Gate signals enter a power module through plug tabs to DIN 46244, 2.8 x 0.8 mm, of which 800,000 are needed a year. Each stands in a 3 mm plastic floor, whose top is the datum, with at least 7 mm free above and a plug force of 53 N in and out. Below the floor a thin wire must be soldered to it from the case's open underside, 19.5 mm down; the case's end wall is 1.3 mm from the tab's centre line, and live copper that will lie 18.5 mm down must stay at least 2 mm away, under gel.

The standard fixes the blade, so the design is in the root and the tail. The tab is blanked from 0.8 mm C260 brass and tinned for plug and solder.

The blade stands 7.8 mm free, with a 1.2 mm hole for the plug's detent and chamfered corners.

Wings 4.4 mm wide sit 1.0 to 2.2 mm down, inside the floor that is moulded round them. Pulled or pushed, they bear on 1.28 mm² of plastic: 53 N gives 41 MPa.

A straight tail would reach 1.4 mm from the centre line and run into the end wall at 1.3 mm. It is shifted 0.8 mm away from the wall, which leaves 0.7 mm for gel. It ends 16 mm down, 2.5 mm above the live copper. The 1.2 mm solder eyelet lies 14.5 mm down, so an iron reaches it 5 mm inside the open underside.

The part in CadQuery (millimetres):

```python
"""Control tab, drawn flat: Y points up from the floor's top at Y = 0, and the end wall lies towards +X.

BAY_FLOOR and TAB_H count from the case's underside.
"""

import cadquery as cq

BAY_FLOOR = 19.5
TAB_H = 27.3
TAB_W, TAB_T, TAB_CHAMFER, TAB_HOLE_D, TAB_HOLE_DOWN = 2.8, 0.8, 0.5, 1.2, 2.1
TAB_BEVEL = 0.15
WING_W, WING_L, WING_DOWN = 4.4, 1.2, 1.6
TAIL_L, TAIL_SHIFT, EYELET_DOWN = 16, 0.8, 14.5  # the tail ends in a solder eyelet near the housing's open underside


def make_control_tab():
    blade = TAB_H - BAY_FLOOR
    wings = cq.Workplane("XY").box(WING_W, WING_L, TAB_T).translate((0, -WING_DOWN, 0))
    tail = (
        cq.Workplane("XY")
        .box(TAB_W, TAIL_L - WING_DOWN, TAB_T, centered=(True, False, True))
        .translate((-TAIL_SHIFT, -TAIL_L, 0))
    )
    tab = (
        cq.Workplane("XY")
        .box(TAB_W, blade + WING_DOWN, TAB_T, centered=(True, False, True))
        .translate((0, -WING_DOWN, 0))
        .union(wings)
        .union(tail)
    )
    tab = tab.edges("|Z").edges("<Y or >Y").chamfer(TAB_CHAMFER)
    tab = (
        tab.faces(">Z")
        .workplane(origin=(0, 0, 0))
        .pushPoints([(0, blade - TAB_HOLE_DOWN), (-TAIL_SHIFT, -EYELET_DOWN)])
        .hole(TAB_HOLE_D)
    )
    return tab.faces(">Y").edges("|X").chamfer(TAB_BEVEL)


result = make_control_tab()
```
